The head of a hand-pumped hydraulic crimping tool for cable lugs holds the dies against the ram. Heights run upward from the cylinder's end face, on which the head seats.

- Cylinder: male thread M48 x 1.5, usable for 17.5 mm below the face. The head may reach 25 mm down.
- Ram rod: Ø21.8, to be guided. Its face rises from 29 to 41 mm.
- Return spring: Ø30, upper end at 21 mm.
- Dies: 34 mm wide, 10 mm thick, sliding upright. The lower one's bottom corners are bevelled 1.5 x 3.5 mm.
- Thrust block: 28.6 mm wide, 18 mm thick, with tongues 34 x 10 mm.
- Removable cross pin: Ø14.85, axis at 87.5 mm, loaded upward with 78.5 kN. An M6 ball plunger enters its groove 22 mm off the tool's axis.
- A Ø21 joint must come off a cable fixed at both ends.
- It must not unscrew in use.
- Outdoors, -10 to +50 °C.
- 5,000 a year.

A joint in a fixed cable can only leave through an open end, so the head is a fork with a 29 mm gap, closed by the cross pin. Each 34 mm thick cheek takes half the load in nearly straight tension. Beside the Ø15 pin hole it has 273 mm², so the average is 39,250 / 273 = 144 MPa, with bending and the hole's notch on top. The outside swells from Ø58 to Ø63 there. At Ø58 the section would be 221 mm² and the stress 178 MPa.

It is drop forged in 42CrMo4, turned, milled and hardened to 40 HRC.

Grooves 34.6 x 10.4 mm guide the dies. They run out at a 9 mm radius, which the bevelled die corners clear. A Ø22 hole guides the rod. The ball plunger's hole comes in from the back, 45° below the pin, away from its loaded upper side. An M5 hole in the skirt takes a set screw that locks the thread.

CAD program (FreeCAD, mm):

```python
"""Head. Heights run upward from the skirt's rim, 20 mm below the cylinder's end face."""

import FreeCAD as App
import Part
from FreeCAD import Vector

LEAD = 0.5
BODY_D = 48
BODY_BARE = 45
BODY_TOP = 65
RELIEF_W = 3.15
HEAD_D, FORK_D, HEAD_L, SWELL_FROM, SWELL_TO = 58, 63, 125, 88, 94
FORK_T, FORK_GAP, FORK_FLOOR, FORK_CORNER, FORK_CHAMFER = 34, 29, 45, 4.5, 7
SCOOP_R, SCOOP_FROM = 10, 42
PIN_HOLE, PIN_Z = 15, 107.5
GUIDE_SPAN, GUIDE_W, GUIDE_R = 34.6, 10.4, 9  # die grooves; they run out at the cutter's radius
POCKET_D, POCKET_TOP, ROD_HOLE = 32, 41, 22
DETENT_X = 22
DETENT_DIP = 45
DETENT_D = 6
LOCK_D = 5
LOCK_Z = 10

HEAD_SEAT = BODY_TOP - BODY_BARE
BEHIND = Vector(0, 1, 0)
DETENT_WAY = App.Rotation(Vector(1, 0, 0), -DETENT_DIP).multVec(BEHIND)


def turned(outline):
    """Revolves the corners (diameter, z) about Z."""
    points = [Vector(d / 2, 0, z) for d, z in outline]
    section = Part.Face(Part.makePolygon(points + points[:1]))
    return section.revolve(Vector(0, 0, 0), Vector(0, 0, 1), 360)


HEAD_OUTSIDE = [(HEAD_D - 2 * LEAD, 0), (HEAD_D, LEAD), (HEAD_D, SWELL_FROM), (FORK_D, SWELL_TO), (FORK_D, HEAD_L - 1), (FORK_D - 2, HEAD_L)]

head = turned([(0, 0), *HEAD_OUTSIDE, (0, HEAD_L)])

# flats with their scoops and chamfered tips
corners = [(FORK_T / 2, SCOOP_FROM), (FORK_D, SCOOP_FROM), (FORK_D, HEAD_L), (FORK_T / 2 - FORK_CHAMFER, HEAD_L),
           (FORK_T / 2, HEAD_L - FORK_CHAMFER)]
points = [Vector(-FORK_D, y, z) for y, z in corners]
flat = Part.Face(Part.makePolygon(points + points[:1])).extrude(Vector(2 * FORK_D, 0, 0))
scoop = Vector(0, FORK_T / 2, SCOOP_FROM)
flat = flat.makeFillet(SCOOP_R, [e for e in flat.Edges if (e.CenterOfMass - scoop).Length < 1e-4])
head = head.cut(flat)
head = head.cut(flat.mirror(Vector(0, 0, 0), Vector(0, 1, 0)))

for span, radius, width in ((FORK_GAP, FORK_CORNER, FORK_D), (GUIDE_SPAN, GUIDE_R, GUIDE_W)):  # window, die grooves
    slot = Part.makeBox(span, width, HEAD_L, Vector(-span / 2, -width / 2, FORK_FLOOR))
    floor_sides = [e for e in slot.Edges
                   if abs(e.CenterOfMass.z - FORK_FLOOR) < 1e-4 and abs(abs(e.CenterOfMass.x) - span / 2) < 1e-4]
    head = head.cut(slot.makeFillet(radius, floor_sides)).removeSplitter()

for d, depth in ((BODY_D, HEAD_SEAT), (POCKET_D, POCKET_TOP), (ROD_HOLE, FORK_FLOOR + GUIDE_R)):
    head = head.cut(Part.makeCylinder(d / 2, depth))
head = head.cut(Part.makeCylinder((BODY_D + LEAD) / 2, RELIEF_W, Vector(0, 0, HEAD_SEAT - RELIEF_W)))

head = head.cut(Part.makeCylinder(PIN_HOLE / 2, 2 * FORK_D, Vector(-FORK_D, 0, PIN_Z), Vector(1, 0, 0)))
head = head.cut(Part.makeCylinder(DETENT_D / 2, FORK_T, Vector(DETENT_X, 0, PIN_Z), DETENT_WAY))
head = head.cut(Part.makeCylinder(LOCK_D / 2, HEAD_D, Vector(0, 0, LOCK_Z), BEHIND))

result = head.removeSplitter()
Part.show(result)
```
